A 160 g quadcopter stands on two of these, one on each side, and a light box hangs from them on tape strips of 60 x 6 x 0.5 mm. Taking the body's vertical axis and the level of the seats as datum, each skid meets two elliptical seats, 18 x 11.4 mm, centred 44 mm out on arms that run 45 degrees to either side of straight sideways; each seat has a boss for a 1.7 mm screw at 44 mm and a 2.2 mm hole through its 0.9 mm floor, into the hollow body, at 49.5 mm. Between the skids a camera with its wires takes up 31 mm to each side of the axis and swings down to 69 mm, the foot may be at most 90 mm down, and the box pulls on each skid with 0.65 N at full thrust.

Legs get knocked on landing, so I choose PA6, which bends before it breaks, and mould both legs and the runner as one U.

The foot lies 73 mm below the seats. With the tape, that keeps the camera nearly 5 mm off the box. The legs curve outward from the seats to 58.4 mm from the axis, which sets the two runners 83 mm apart, clear of the camera's wires.

The runner is a 4.4 mm rod with its underside cut flat, 2.2 mm wide, for the tape. Its straight part is 66.6 mm long and takes the 60 mm strip. On that flat, 0.65 N make about 5 kPa.

Each root has a peg against turning and one screw through a 1.3 mm seat, reached by an open slot. Roots and runner are cored from the inner side, so walls there stay thin and their outer side stays smooth. Between them about 40 mm of each leg is solid, 4.4 mm thick or more; it sets the cooling time, and may sink or hold voids.

CAD program (FreeCAD, mm):

```python
"""Skid. The left skid, in its place on the craft: z runs up the body's vertical axis, with its zero 17.5 mm above the seats, and the outer side faces -y."""

import math
import FreeCAD as App
import Part
from FreeCAD import Vector

DRAFT = 1
CLEAR_D = 1.9
WELL_D = 3.5
ARM_ANGLES = (135, 45, -45, -135)
ROOT = [(-17.5, 35, 53, 11.4), (-22, 35.3, 53.5, 11.2), (-27, 37.3, 54.8, 10), (-32, 43.2, 56.8, 7.8),
        (-37, 50.4, 58.8, 5.8), (-42, 54.5, 60.1, 5), (-46, 55.7, 60.6, 4.7), (-50, 56.1, 60.7, 4.6)]
ROOT_CORE = [(-19, 36.5, 51.5, 8.5), (-22, 36.8, 51.9, 8.3), (-27, 39.3, 53, 7), (-32, 45.8, 55, 4.8), (-36, 51.6, 56.7, 3.1), (-41, 55.7, 58.3, 2.1)]
PAD_Z = ROOT[0][0]
LEG_R, LEG_D, SKID_BEND, SKID_Z, SKID_FLAT = 58.4, 4.4, 8, -90.5, 0.3
SKID_Y = LEG_R / math.sqrt(2)
SKID_LOW = SKID_Z + LEG_D / 2 - SKID_FLAT
LEG_SCREW_X = 44
LEG_SEAT_T = 1.3
LEG_PEG_X = 49.5
LEG_PEG_D = 2


def tan(angle):
    return math.tan(math.radians(angle))


def peg(at, root, tip, d, draft=DRAFT):
    """A drafted boss or core pin along z, d across at its tip."""
    height = abs(tip - root)
    return Part.makeCone(d / 2 + height * tan(draft), d / 2, height, Vector(*at, root), Vector(0, 0, tip - root))


def rod(start, end, d):
    way = Vector(*end) - Vector(*start)
    return Part.makeCylinder(d / 2, way.Length, Vector(*start), way)


def drop(head, tip, tail):
    """A drop shape: a circle of radius head, drawn out toward -x to one of radius tip."""
    turn = math.asin((head - tip) / tail)
    way = Vector(-math.sin(turn), math.cos(turn), 0)
    a, b = way * head, way * tip - Vector(tail, 0, 0)
    c, d = Vector(a.x, -a.y, 0), Vector(b.x, -b.y, 0)
    return Part.Face(Part.Wire([
        Part.Arc(a, Vector(head, 0, 0), c).toShape(),
        Part.LineSegment(c, d).toShape(),
        Part.Arc(d, Vector(-tail - tip, 0, 0), b).toShape(),
        Part.LineSegment(b, a).toShape(),
    ]))


def arc_slot(radius, start, end, width):
    """A slot along an arc about the origin, with round ends centred at the angles start and end (in radians)."""
    def at(r, angle):
        return Vector(r * math.cos(angle), r * math.sin(angle), 0)

    half, middle = width / 2, (start + end) / 2
    inner, outer = radius - half, radius + half
    start_tip = at(radius, start) - at(half, start + math.pi / 2)
    end_tip = at(radius, end) + at(half, end + math.pi / 2)
    return Part.Face(Part.Wire([
        Part.Arc(at(outer, start), at(outer, middle), at(outer, end)).toShape(),
        Part.Arc(at(outer, end), end_tip, at(inner, end)).toShape(),
        Part.Arc(at(inner, end), at(inner, middle), at(inner, start)).toShape(),
        Part.Arc(at(inner, start), start_tip, at(outer, start)).toShape(),
    ]))


def root_section(row):
    z, inner, outer, width = row
    ellipse = Part.Ellipse(Vector((inner + outer) / 2, 0, z), (outer - inner) / 2, width / 2)
    return Part.Wire([ellipse.toShape()])


def root_edge(row, side):
    """The half of a root's section that faces outward (-y), between its two extremes along x."""
    z, inner, outer, width = row
    a, b = (outer - inner) / 2, width / 2
    angle = -90 + side * 45
    turn = App.Rotation(Vector(0, 0, 1), angle)
    start = math.atan2(-b * math.sin(math.radians(angle)), a * math.cos(math.radians(angle)))
    return [turn.multVec(Vector((inner + outer) / 2 + a * math.cos(start - k * math.pi / 8), b * math.sin(start - k * math.pi / 8), z)) for k in range(9)]


def skid_path(top):
    def at(x, z):
        return Vector(x, -SKID_Y, z)

    flat = SKID_Y - SKID_BEND
    bend_z = SKID_LOW + SKID_BEND
    mid = SKID_BEND * math.sqrt(0.5)
    return Part.Wire([
        Part.LineSegment(at(-SKID_Y, top), at(-SKID_Y, bend_z)).toShape(),
        Part.Arc(at(-SKID_Y, bend_z), at(-flat - mid, bend_z - mid), at(-flat, SKID_LOW)).toShape(),
        Part.LineSegment(at(-flat, SKID_LOW), at(flat, SKID_LOW)).toShape(),
        Part.Arc(at(flat, SKID_LOW), at(flat + mid, bend_z - mid), at(SKID_Y, bend_z)).toShape(),
        Part.LineSegment(at(SKID_Y, bend_z), at(SKID_Y, top)).toShape(),
    ])


def skid_hollows():
    """The roots are cored from the inner side, with a slot for the screwdriver, and the runner has a ribbed channel there."""
    hollows = []
    for side in (1, -1):
        sections = []
        for row, end in zip(ROOT_CORE, (1, 0, 0, 0, 0, -1)):
            arc = root_edge(row, side)
            outline = (*arc, arc[-1] + Vector(-5, 16, 0), arc[0] + Vector(5, 16, 0), arc[0])
            points = [p + Vector(0, 0, end * (p.y - arc[4].y) * tan(DRAFT)) for p in outline]
            spline = Part.BSplineCurve()
            spline.interpolate(points[:-3])
            sections.append(Part.Wire([spline.toShape(), *Part.makePolygon(points[-4:]).Edges]))
        hollows.append(Part.makeLoft(sections, True, False, False, 8))

        screw = App.Rotation(Vector(0, 0, 1), -90 + side * 45).multVec(Vector(LEG_SCREW_X, 0, 0))
        slot = drop(WELL_D / 2 + 0.5, WELL_D / 2, 16)
        slot.Placement = App.Placement(screw + Vector(0, 16, PAD_Z - LEG_SEAT_T), App.Rotation(Vector(0, 0, 1), 90))
        hollows.append(slot.extrude(Vector(0, 0, -20)))

    flat = SKID_Y - SKID_BEND
    cells = round(2 * flat / 16)
    pitch = 2 * flat / cells
    channel = [(drop(1, 1, pitch - 3), -flat + (k + 1) * pitch - 1.5, SKID_LOW) for k in range(cells)]
    gap = 1.5 / SKID_BEND
    for x, start in ((-flat, -math.pi), (flat, -math.pi / 2)):
        channel.append((arc_slot(SKID_BEND, start + gap, start + math.pi / 2 - gap, 2), x, SKID_LOW + SKID_BEND))
    for face, x, z in channel:
        face.Placement = App.Placement(Vector(x, -SKID_Y - 0.9, z), App.Rotation(Vector(1, 0, 0), 90))
        hollows.append(face.extrude(Vector(0, LEG_D, 0)))
    return hollows


root = Part.makeLoft([root_section(row) for row in ROOT], True, False, False, 8)
root = root.fuse(peg((LEG_PEG_X, 0), PAD_Z, PAD_Z + 2, LEG_PEG_D - 0.2, 3))
root = root.cut(rod((LEG_SCREW_X, 0, PAD_Z), (LEG_SCREW_X, 0, PAD_Z - 2 * LEG_SEAT_T), CLEAR_D))

top = ROOT[-1][0] + 0.2
profile = Part.Wire([Part.makeCircle(LEG_D / 2, Vector(-SKID_Y, -SKID_Y, top), Vector(0, 0, 1))])
skid = skid_path(top).makePipeShell([profile], True, False)
skid = skid.cut(Part.makeBox(100, 10, 10, Vector(-50, -SKID_Y - 5, SKID_Z - 10)))
skid = skid.fuse([root.rotated(Vector(0, 0, 0), Vector(0, 0, 1), angle) for angle in ARM_ANGLES[2:]]).removeSplitter()
skid = skid.cut(skid_hollows())

result = skid
Part.show(result)
```
